From the front, this half shell is what one sees of a toy robot's left forearm, and with its back half it joins elbow and hand. Taking the elbow's centre as zero and measuring down, a 19.4 mm ball sits at the top; its neck, 8 mm wide and 6 mm deep, leads to a foot 12.4 mm wide at 11.6 to 13.2 mm. The soft hand has a 24 mm neck between 42.4 and 44 mm and a 26.6 mm flange above that. A hard plug, 21 mm across, fills the neck from inside, and its tab on top of the hand sweeps a radius of 14.6 mm up to 37.8 mm. A child turns the hand by 90° each way, and it must stay put; the pull on it may reach 90 N. The back half takes the head of a 2.3 × 6 mm screw. 100,000 a year are planned.

The shell clamps a hard foot at one end and a soft neck at the other, with one screw. It is black ABS, about 1.5 mm thick, swelling from an 18.6 mm collar at the elbow to nearly 37 mm across at the wrist, which gives the hand's tab room to sweep.

At the top, a 19.5 mm cup fits the ball, and a slot leaves about 0.05 mm round the neck. On each side of the slot a ledge 2 mm wide comes down to 11.5 mm, so the foot hooks under both and takes a pull. A full roof at that depth would make a solid ring up to 3.9 mm thick under the cup, over twice the wall, and the collar would show sink marks. So the ring is cored out from the seam to walls of about 1.5 mm. The mould opens that way too, so the ledges run on to the front wall, and a 1.5 mm rib between them backs the neck. The ledges are thicker than the wall they run into, and the rib is as thick, so faint sink marks may still show on the collar there.

The foot bears at four places, two in each half, so a pull of 90 N puts 22.5 N on each ledge, about 6 mm from the front wall. That is 135 N mm on a root 2 mm wide and 3.9 mm high, or 27 MPa even if the collar beside it gave no help. ABS yields at about 40 MPa.

The floor at the wrist has a 23.7 mm opening. It pinches the hand's 24 mm neck, and that friction holds the hand where it is turned. The flange rests on the floor's rim.

The screw's post stands 34 mm down and reaches 1.2 mm past the seam, to centre the back half. Decorative lines are 0.55 mm deep and leave 0.95 mm of wall. A raised plate on the outer side is decoration too.

The model, in build123d:

```python
"""Left forearm front."""

from collections import namedtuple
from functools import cache
from math import cos, hypot, pi, radians, sin, tan
from build123d import *

LIMB_WALL = 1.5
DRAFT = 0.6
LINE_WIDE = 1.3
LINE_DEEP = 0.55
FRONT, BACK = -1, 1
Screw = namedtuple("Screw", "d length head high pilot clear bore post floor")
SMALL = Screw(2.3, 6, 4.4, 1.9, 1.8, 2.6, 4.8, 4.6, 1.4)
WELL_WALL = 1.2
SPIGOT = 1.2
WRIST_Z = -44
Form = namedtuple("Form", "along across rows")
FOREARM = Form("z", "y", ((-9.5, -9.4, 9.2, 9.3, 2), (-12, -13.8, 12.2, 12.4, 2.1), (-15.5, -16.2, 14.2, 14.2, 2.2), (-20, -17.4, 15.4, 15.3, 2.3),
                          (-26, -18.2, 16, 15.9, 2.3), (-33, -18.9, 16.5, 16.3, 2.3), (-39, -19.4, 16.8, 16.6, 2.3), (-45, -19.8, 17, 16.8, 2.3)))
ELBOW_D = 19.4
ELBOW_NECK, ELBOW_FOOT = (8, 6), (-11.6, -13.2)
COLLAR_D, COLLAR_Z, FOREARM_SCREW = 18.6, -7.7, -34
FOREARM_PLATE = (7, -41, -21)  # half width, bottom and top
HAND_NECK = 24
HAND_TOP, WRIST_PLUG, TAB_WIDE = WRIST_Z + 3.2, (21, 23, 5), 4  # plug, head and length, and its stop tab


def spot(axis, u, v, w):
    """The point at w along an axis; u and v are the other two coordinates, in the order x, y, z."""
    return Vector({"x": (w, u, v), "y": (u, w, v), "z": (u, v, w)}[axis])


def station(axis, w):
    """The sketch plane across an axis, at w."""
    return {"x": Plane.YZ.offset(w), "y": Plane.XZ.offset(-w), "z": Plane.XY.offset(w)}[axis]


def polygon(*corners):
    """A profile through corners (u, v) or (u, v, radius)."""
    face = Face(Wire.make_polygon([c[:2] for c in corners]))
    for corner in (c for c in corners if len(c) > 2):
        face = face.fillet_2d(corner[2], [face.vertices().sort_by_distance(corner[:2])[0]])
    return face


def rectangle(u0, u1, v0, v1, radius=0):
    return polygon(*((u, v, radius)[:3 if radius else 2] for u, v in ((u0, v0), (u1, v0), (u1, v1), (u0, v1))))


def grown(profile, by):
    return Face(profile.outer_wire().offset_2d(by, kind=Kind.INTERSECTION))


def slab(axis, profile, start, end, draft=0):
    """A profile extruded along an axis. With draft it narrows toward its end."""
    base = station(axis, start) * profile
    if not draft:
        return Solid.extrude(base, spot(axis, 0, 0, end - start))
    top = station(axis, end) * grown(profile, -abs(end - start) * tan(radians(draft)))
    return Solid.make_loft([base.outer_wire(), top.outer_wire()], ruled=True)


def rod(axis, u, v, start, end, d, draft=0):
    """A round pin or hole, d across at its start. With draft it narrows toward its end."""
    base, length = Plane(spot(axis, u, v, start), z_dir=spot(axis, 0, 0, end - start)), abs(end - start)
    return Solid.make_cone(d / 2, d / 2 - length * tan(radians(draft)), length, base) if draft else Solid.make_cylinder(d / 2, length, base)


def ball(d, at=(0, 0, 0), poles=(1, 0, 0)):
    return Solid.make_sphere(d / 2, Plane(at, z_dir=poles))


def turned(*profile):
    """A body of revolution about z, through (radius, z) or (radius, z, fillet)."""
    return Solid.revolve(Plane.XZ * polygon(*profile), 360, Axis.Z)


def half_space(side, axis="y", at=0):
    return slab(axis, rectangle(-150, 150, -150, 150), at, at + side * 150)


def both(shape):
    """A feature and its mirror image across the plane x = 0, through the elbow's centre."""
    return [shape, shape.mirror(Plane.YZ)]


@cache
def skin(form, side, inset=0):
    """Half of a lofted body, on one side of its parting plane; inset moves its surface inward."""
    sections = []
    for k, (w, low, high, depth, n) in enumerate(form.rows):
        before, after = form.rows[max(k - 1, 0)], form.rows[min(k + 1, len(form.rows) - 1)]
        shift = [inset * hypot(1, (after[i] - before[i]) / (after[0] - before[0])) for i in (1, 2, 3)]
        low, high, depth = low + shift[0], high - shift[1], depth - shift[2]
        if min(high - low, depth) < 1:
            continue
        wide = next(a for a in "xyz" if a not in form[:2])
        along, across, out = spot(form.along, 0, 0, 1), spot(wide, 0, 0, 1), spot(form.across, 0, 0, side)
        lean, points = tan(radians(DRAFT)) * depth, []
        for t in (i * pi / 12 for i in range(13)):
            full = (abs(cos(t)) ** n + abs(sin(t)) ** n) ** (-1 / n)
            u, v = cos(t) * full, round(sin(t) * full, 9)
            points.append(along * w + across * ((low + high) / 2 + u * ((high - low) / 2 - lean * v)) + out * (depth * v))
        tangents = [(out * (way * depth) - across * lean) * (pi / 12) for way in (1, -1)]
        sections.append(Wire([Edge.make_spline(points, tangents, parameters=list(range(13)), scale=False), Edge.make_line(points[-1], points[0])]))
    faces = Solid.make_loft(sections).faces()
    parting = min(faces, key=lambda f: f.bounding_box().size.dot(spot(form.across, 0, 0, 1)))
    return Solid(Shell([Face(f.outer_wire()) if f is parting else f for f in faces])).fix()


def panel_line(form, side, curve, inset=0):
    """What a V-shaped line takes out of a skin; the curve is drawn on the parting plane."""
    surface = max(skin(form, side, inset).faces(), key=lambda face: face.area)
    out, count, sections = spot(form.across, 0, 0, side), max(8, round(curve.length / 2.5)), []
    for t in (k / count for k in range(count + (not curve.is_closed))):
        place, heading = (spot(form.across, v.X, v.Y, 0) for v in (curve @ t, curve % t))
        at, normal = surface.find_intersection_points(Axis(place + out * 90, -out))[0]
        flank = (heading - out * (heading.dot(normal) / out.dot(normal))).cross(normal).normalized() * LINE_WIDE
        sections.append((at - normal * LINE_DEEP, at + normal * LINE_DEEP + flank, at + normal * LINE_DEEP - flank))
    rails = [Edge.make_spline(list(points), periodic=curve.is_closed, parameters=list(range(count + 1))) for points in zip(*sections)]
    ends = [] if curve.is_closed else [Face(Wire.make_polygon(sections[k])) for k in (0, -1)]
    return Solid(Shell([*(Face.make_surface_from_curves(rails[k - 1], rails[k]) for k in range(3)), *ends])).fix()


def post(axis, u, v, face, root, screw):
    """A boss with the pilot hole of a screw, from its face to its root in a wall."""
    return rod(axis, u, v, face, root, screw.post, -DRAFT) - rod(axis, u, v, face, root, screw.pilot, DRAFT)


def well(axis, u, v, foot, root, screw):
    """The boss that takes a screw's head, from its foot to its root in a wall."""
    return rod(axis, u, v, foot, root, screw.bore + 2 * WELL_WALL, -DRAFT)


def well_bore(axis, u, v, foot, root, screw):
    """What is hollow in a well: the socket that centres the post, the hole for the shank and the room for the head."""
    way = 1 if root > foot else -1
    face = foot + way * SPIGOT
    head = rod(axis, u, v, face + way * screw.floor, root, screw.bore, -DRAFT)
    return head + rod(axis, u, v, foot, root, screw.clear) + rod(axis, u, v, face, foot, screw.post + 0.15, -3)


def within(body, *features):
    """Ribs and bosses, cut off where they run into a wall."""
    return [solid for feature in features for solid in (feature & body).solids()]


@cache
def forearm_body(side, inset=0):
    """Half of a forearm, with the collar round the elbow ball."""
    r = COLLAR_D / 2
    collar = turned((0, COLLAR_Z + 1 - inset), (r - inset * 0.75, COLLAR_Z - inset * 0.9), (r + 0.9 - inset, -11), (0, -11)) & half_space(side)
    return (skin(FOREARM, side, inset) & slab("y", rectangle(-30, 30, WRIST_Z + inset, 0), 0, side * 20, DRAFT)) + collar


def elbow_ledges(side):
    """A ledge on each side of the neck's slot, which the elbow's foot hooks under, and between them a rib that backs the neck."""
    half, low, high = ELBOW_NECK[0] / 2, ELBOW_FOOT[0] + 0.1, COLLAR_Z - 0.8
    spans = ((-half - 2.1, -half), (-LIMB_WALL / 2, LIMB_WALL / 2), (half, half + 2.1))
    return [slab("y", rectangle(*span, low, high), 0, side * 20, -DRAFT) for span in spans]


def forearm_openings(side):
    wide, deep = ELBOW_NECK
    neck = slab("y", rectangle(-wide / 2 - 0.06, wide / 2 + 0.06, -13, -5), 0, side * (deep / 2 + 0.05), DRAFT)
    return [ball(ELBOW_D + 0.1, poles=(0, 1, 0)), neck, rod("z", 0, 0, WRIST_Z - 2, WRIST_Z + 2.5, HAND_NECK - 0.3)]


def forearm_half(side):
    plate, low, high = FOREARM_PLATE
    scoop = Wire([Edge.make_spline([(-7.4, -13.5), (-5.8, -20.5), (0, -24), (5.8, -20.5), (7.2, -13.5)])])
    cuff = Wire([Edge.make_spline([(-11.4, -42.6), (-10.8, -35), (-6.6, -30.2), (-0.7, -29.5), (5.2, -30.2), (9.4, -35), (10, -42.6)])])
    with BuildPart() as part:
        add(forearm_body(side))
        add(skin(FOREARM, side, -0.6) & slab("x", rectangle(-plate, plate, low, high, 2), 5, 25))
        add([panel_line(FOREARM, side, line) for line in ((scoop, cuff) if side == FRONT else (cuff,))], mode=Mode.SUBTRACT)
        add(forearm_body(side, LIMB_WALL), mode=Mode.SUBTRACT)
        stop = slab("y", rectangle(WRIST_PLUG[1] / 2 + 0.5, 22, HAND_TOP + 0.5, HAND_TOP + 2.5), TAB_WIDE / 2, 16, -DRAFT)
        add(within(forearm_body(side, LIMB_WALL / 2) + half_space(-side), *elbow_ledges(side), *(both(stop) if side == BACK else []),
                   well("y", 0, FOREARM_SCREW, 0, 20, SMALL) if side == BACK else post("y", 0, FOREARM_SCREW, SPIGOT, -20, SMALL)))
        add([*forearm_openings(side), *([well_bore("y", 0, FOREARM_SCREW, 0, 20, SMALL)] if side == BACK else [])], mode=Mode.SUBTRACT)
    return part.part


@cache
def make_left_forearm_front():
    return forearm_half(FRONT)


result = make_left_forearm_front()
```
